Under each stair sensor of a robot vacuum sits a small plastic slider that the owner sets with a fingernail. Something must hold that setting while the robot rattles over floors, and still let the slider move by hand.

The place for it is a recess in the sensor's underside, 5.4 mm along the travel, 7.4 mm across and 1.2 mm deep. The slider's flat top runs 0.2 mm below the sensor. It moves 9.7 mm in all, and at both ends of its travel it still covers the whole recess. The surroundings are dry and dusty. Three go into each robot, so 300,000 a year.

A soft pad that rubs on the slider holds any position and needs no detents. Between the recess's ceiling and the slider there is 1.2 + 0.2 = 1.4 mm. Foam 2 mm thick is squeezed there by 0.6 mm, or 30%, so it keeps pressing when the mouldings vary by a tenth or two.

The pad is 5 × 7 mm, which leaves 0.2 mm all round in the recess. The recess's walls then take the drag, and the adhesive only has to keep the pad from dropping out. Since the slider covers the recess at both ends of its travel, its edge never catches the foam.

It is die cut from self-adhesive sheet, with 0.6 mm corners that don't peel easily. The grip of the foam is to be tested by hand.

The part in CadQuery (millimetres):

```python
"""Shutter pad."""

import cadquery as cq

PAD = (5, 7)
PAD_T = 2

result = (
    cq.Workplane("XY")
    .rect(*PAD)
    .extrude(PAD_T)
    .edges("|Z")
    .fillet(0.6)
)
```
